- Holds the guide-wire antenna of a driverless tow tractor low over the floor, behind the toe guard.
- Datum: floor under the rear axle; x forward, y left, z up (mm).
- Antenna: 260 g, 28 × 180 × 24 high, top face at z = 66, centred at x = 935; M5 threads at y = ±55. Its underside must face the floor freely.
- Fixed to the inner face of the front apron at x = 970, which starts at z = 95; M5 threads at y = ±45, z = 128.
- The toe guard's inner face slopes from x = 956 at z = 48 to about x = 973 at z = 95.
- The front wheel sweeps up to x = 904.
- Loads: vibration from unsprung wheels; spray.
- Build rate: 60 a year.

The bracket sits in spray just above the floor, so it is 3 mm aluminium 5052, which needs no coating and folds well. It is laser cut, folded twice and tumbled.

The antenna hangs under a flat foot, with nothing between its coils and the floor. The foot runs from x = 921 to 954, so it stays 17 mm ahead of the wheel's sweep. From there the sheet slopes up beside the toe guard, about 7 mm away from it, and ends in an upright flange against the apron, up to z = 145.

At 140 mm wide the bracket is shorter than the antenna but takes both pairs of screws in 5.5 mm holes. It is symmetrical about the centre line, so the metal affects the left and right coils equally. The load is small: 260 g at 35 mm from the apron is 0.09 N m at rest.

The model, in CadQuery:

```python
"""Antenna bracket."""

from math import atan2, pi, tan
import cadquery as cq

SIDES = (1, -1)  # left, right
CLEAR = {3: 3.4, 4: 4.5, 5: 5.5, 6: 6.6, 8: 9, 10: 11, 12: 13.5}  # clearance holes, ISO 273
BEND = {0.8: 4, 2: 2, 3: 4, 4: 4, 6: 8, 8: 10}  # inside radius for each thickness
light_t = 3
frame_t = 8
sill_z = 95
nose_x = 978
antenna_x = 935
antenna_z = 66

antenna_screws = [(antenna_x, s * 55) for s in SIDES]
bracket_screws = [(s * 45, 128) for s in SIDES]


def corners(points):
    """The edges across the sheet at these (x, z)."""
    a, b = [cq.selectors.NearestToPointSelector((x, 0, z)) for x, z in points]
    return a + b


wall = nose_x - frame_t
outer = [(wall - 16, antenna_z), (wall, sill_z + 10)]
slope = atan2(outer[1][1] - outer[0][1], outer[1][0] - outer[0][0])
inner = [
    (outer[0][0] - light_t * tan(slope / 2), antenna_z + light_t),
    (wall - light_t, outer[1][1] + light_t * tan((pi / 2 - slope) / 2)),
]

bracket = (
    cq.Workplane("XZ")
    .polyline([
        (antenna_x - 14, antenna_z),
        *outer,
        (wall, 145),
        (wall - light_t, 145),
        *reversed(inner),
        (antenna_x - 14, antenna_z + light_t),
    ])
    .close()
    .extrude(70, both=True)
)
bracket = bracket.edges("|Y").edges(corners(outer)).fillet(BEND[light_t] + light_t)
bracket = bracket.edges("|Y").edges(corners(inner)).fillet(BEND[light_t])

antenna_holes = (
    cq.Workplane("XY", origin=(0, 0, antenna_z))
    .pushPoints(antenna_screws)
    .circle(CLEAR[5] / 2)
    .extrude(light_t)
)
bracket_holes = (
    cq.Workplane("YZ", origin=(wall - light_t, 0, 0))
    .pushPoints(bracket_screws)
    .circle(CLEAR[5] / 2)
    .extrude(light_t)
)

result = bracket.cut(antenna_holes).cut(bracket_holes)
```
